This part carries a walking robot's knee servo, which swings inside it from 40° above the thigh's line to 125° below. Its datum is the centre of a flat mating face 24 mm high, with four 2.2 mm holes on a 16 mm circle, one of them straight above the centre; the knee axis runs across, 20 mm in front of that point and 14.5 mm below it. On one side the servo's 22 mm horn ends 20.5 mm from the mid-plane, with four M2 threads on a 16 mm circle, one of them 25° below the thigh's line, and a 7.9 mm pilot; on the other a bearing washer with an 8.08 mm collar is pressed in from inside, its flange against a face also 20.5 mm out. Left and right legs have the horn on opposite sides, yet one part must serve both. Stall torque is 1.5 N m, and we need sixty a year.

Supporting the servo on both sides calls for a U, laser-cut from 1.5 mm 5052 and folded on the brake. It is 41 mm inside.

Both arms get the same holes: an 8 mm bore, which centres on the horn's pilot or takes the washer's collar with 0.08 mm of interference, and four screw holes. So one part fits left and right. The bores are reamed in line after folding, and the screw holes are 2.4 mm to absorb the folds' error.

At stall each horn screw carries 1.5 / (4 × 0.008) = 47 N, about 16 MPa on the sheet. The web's twist at stall is to be tested. A round end of 11 mm radius leaves 1.8 mm outside those holes.

The arm slopes down to the axis. Its lower edge stays straight for 4.5 mm from the web's back, past the 3 mm that the bend takes up. The web has a round window and two side slots.

The model, in CadQuery:

```python
"""Thigh fork. The origin is the centre of the mating face; x runs forward along the thigh, y up, and z across, along the knee axis."""

from math import acos, atan2, cos, degrees, hypot, radians, sin
import cadquery as cq

HIP_LINK = 52  # hip swing axis to hip lift axis
THIGH_REACH, THIGH_DROP = 63.5, 14.5  # knee axis along the thigh servo, and below it
KNEE_CENTRE = 25
M2_HOLE = 2.2
M2_WIDE_HOLE = 2.4  # where a fold lies between the holes that must line up
HORN_FACE = 20.5
HORN_CIRCLE = 16
SHEET, BEND_R = 1.5, 1.5
FORK_HALF, ARM_R, PIVOT_D = 12, 11, 8
ARM_STRAIGHT = 4.5  # an arm keeps the web's width so far from the web's back
THIGH_WEB = 43.5  # the mating face, from the hip lift axis
THIGH_PEAK = 12  # the thigh fork's upper edge turns down so far from its web
WEB_CIRCLE, WEB_WINDOW = 16, 8
FORK_WINDOW, FORK_WINDOW_AT = (4, 9), 13.5  # in a fork's web, each side of its bolts


def polar(r, angle):
    return r * cos(radians(angle)), r * sin(radians(angle))


def tangent(point, centre, r, side):
    """Where a line from point touches the circle."""
    dx, dy = point[0] - centre[0], point[1] - centre[1]
    x, y = polar(r, degrees(atan2(dy, dx) + side * acos(r / hypot(dx, dy))))
    return centre[0] + x, centre[1] + y


def fork_arm(axis, peak, horn_turn, half_width):
    """An arm seen along its axis, from the web's back at x = 0. Both arms take the horn or the washer, so one fork serves left and right legs."""
    upper, lower = (peak, FORK_HALF), (ARM_STRAIGHT, -FORK_HALF)
    return (
        cq.Workplane("XY")
        .moveTo(0, FORK_HALF)
        .lineTo(0, -FORK_HALF)
        .lineTo(*lower)
        .lineTo(*tangent(lower, axis, ARM_R, 1))
        .threePointArc((axis[0], axis[1] - ARM_R), tangent(upper, axis, ARM_R, -1))
        .lineTo(*upper)
        .close()
        .center(*axis)
        .circle(PIVOT_D / 2)
        .polarArray(HORN_CIRCLE / 2, horn_turn, 360, 4)
        .circle(M2_WIDE_HOLE / 2)
        .extrude(half_width, both=True)
    )


KNEE_AXIS = (THIGH_REACH - THIGH_WEB, -THIGH_DROP)


def web_holes(inside):
    """The side windows need a web as wide as this one."""
    holes = (
        cq.Workplane("YZ")
        .circle(WEB_WINDOW / 2)
        .polarArray(WEB_CIRCLE / 2, 0, 360, 4)
        .circle(M2_HOLE / 2)
        .extrude(SHEET)
    )
    if inside == HORN_FACE:
        across, along = FORK_WINDOW
        windows = (
            cq.Workplane("YZ")
            .pushPoints([(0, -FORK_WINDOW_AT), (0, FORK_WINDOW_AT)])
            .rect(along, across)
            .extrude(SHEET)
            .edges("|X")
            .fillet(1)
        )
        holes = holes.union(windows)
    return holes


inside = HORN_FACE
arm = fork_arm(KNEE_AXIS, THIGH_PEAK, -KNEE_CENTRE, inside + SHEET)

long = 2 * HIP_LINK
outer = (
    cq.Workplane("XY")
    .box(long, 2 * HIP_LINK, 2 * (inside + SHEET), centered=(False, True, True))
    .edges("|Y and <X")
    .fillet(BEND_R + SHEET)
)
inner = (
    cq.Workplane("XY")
    .box(long, 2 * HIP_LINK, 2 * inside, centered=(False, True, True))
    .edges("|Y and <X")
    .fillet(BEND_R)
    .translate((SHEET, 0, 0))
)

result = outer.cut(inner).intersect(arm).cut(web_holes(inside))
```
